In a mask aligner a wedge raises the wafer's shaft through a sprung tappet, which yields once wafer and mask touch. Heights are from the drum's base, at first contact.

- Shaft: hardened stainless steel, with a 16 mm bore from z 24 to its roof at z 59. A 4 mm pin crosses it at z 31.
- Spring: 13 mm outside, 46 free, 2.15 N/mm. It stands under the roof and must start at 47 N, held by the tappet and pin.
- The tappet must be able to rise 2 mm in the shaft for thick substrates.
- It runs on a 10 mm steel ball, centre z 19.27. The wedge slopes 1:3, is 14 high on the axis, and must touch nothing but the ball.
- Light grease, no oil.
- Yearly quantity: 30.

The tappet is a piston with a spring cup above and a ball socket below. It slides in hardened stainless steel with little grease, so I turn it from bronze CuSn12, which doesn't gall there. At 15.96 mm it has 0.04 mm of play, over 31 mm of guided length.

- **Preload.** 47 N needs 47 / 2.15 = 22 mm of squeeze, so the spring is 24 long and its floor lies at z 35. The 13.5 mm cup leaves a 1.2 mm wall.
- **Stroke.** The cross hole is 6.6 mm for a 4 mm pin. The pin rests at its top and holds the preload; the other 2.6 mm are travel, more than the 2 asked. At the end the spring gives 2.15 x 24.6 = 53 N.
- **Ball.** A 9.98 mm socket grips it past its middle.
- **Foot.** It stands 4 mm above the wedge on the axis. The slope rises 7 / 3 = 2.3 mm to the foot's edge, so 1.7 mm stay clear.

The part in build123d (millimetres):

```python
"""Lift tappet. The cross pin stands in its wide hole, and keeps the spring preloaded."""

import math
from build123d import *

UP = (0, 0, 1)
CUT = Mode.SUBTRACT
RUN = 0.04
PIN_FIT = 0.02  # the socket is so much under the ball, which is pressed in


def polar(r, angle, z=0):
    return (r * math.cos(math.radians(angle)), r * math.sin(math.radians(angle)), z)


def at(point, way=UP):
    return Location(Plane(point, z_dir=way))


SPRING_SEAT_Z = 35
TAPPET_D, TAPPET_FOOT, TAPPET_TOP, TAPPET_BORE, TAPPET_STROKE = 16, 18, 55, 13.5, 2.6  # it lifts the shaft through a preloaded spring, which yields at contact
CROSS_PIN_D = 4
CROSS_PIN_Z = 31
LIFT_STROKE = 5
WEDGE_TRAVEL = 15
WEDGE_MID = 14
FOLLOWER_D = 10
FOLLOWER_Z = WEDGE_MID + FOLLOWER_D / 2 * math.hypot(1, LIFT_STROKE / WEDGE_TRAVEL)


def drill(d, depth, points, way=UP):
    """Holes into a face that looks along way."""
    with Locations(*[at(p, way) for p in points]):
        Cylinder(d / 2, depth, align=(Align.CENTER, Align.CENTER, Align.MAX), mode=CUT)


def cross_drill(d, r, depth, angle, z):
    drill(d, depth, [polar(r, angle, z)], polar(1, angle))


def outline(points, plane=Plane.XY, radius=0):
    turn = sum(a[0] * b[1] - b[0] * a[1] for a, b in zip(points, [*points[1:], points[0]]))
    with BuildSketch(plane) as sketch:
        Polygon(*(points if turn > 0 else points[::-1]), align=None)
        if radius:
            fillet(sketch.vertices(), radius)
    return sketch.sketch


def section(*points):
    """Half section of a turned piece, from diameters and heights."""
    return outline([(d / 2, z) for d, z in points], Plane.XZ)


d, cup, floor = TAPPET_D - RUN, FOLLOWER_D - PIN_FIT, FOLLOWER_Z + FOLLOWER_D / 2
with BuildPart() as tappet:
    revolve(section((0, floor), (cup, floor), (cup, TAPPET_FOOT), (d - 2, TAPPET_FOOT), (d, TAPPET_FOOT + 1), (d, TAPPET_TOP - 0.5), (d - 0.6, TAPPET_TOP),
                    (TAPPET_BORE, TAPPET_TOP), (TAPPET_BORE, SPRING_SEAT_Z), (0, SPRING_SEAT_Z)), Axis.Z)
    cross_drill(CROSS_PIN_D + TAPPET_STROKE, TAPPET_D / 2, TAPPET_D, 0, CROSS_PIN_Z - TAPPET_STROKE / 2)

result = tappet.part
```
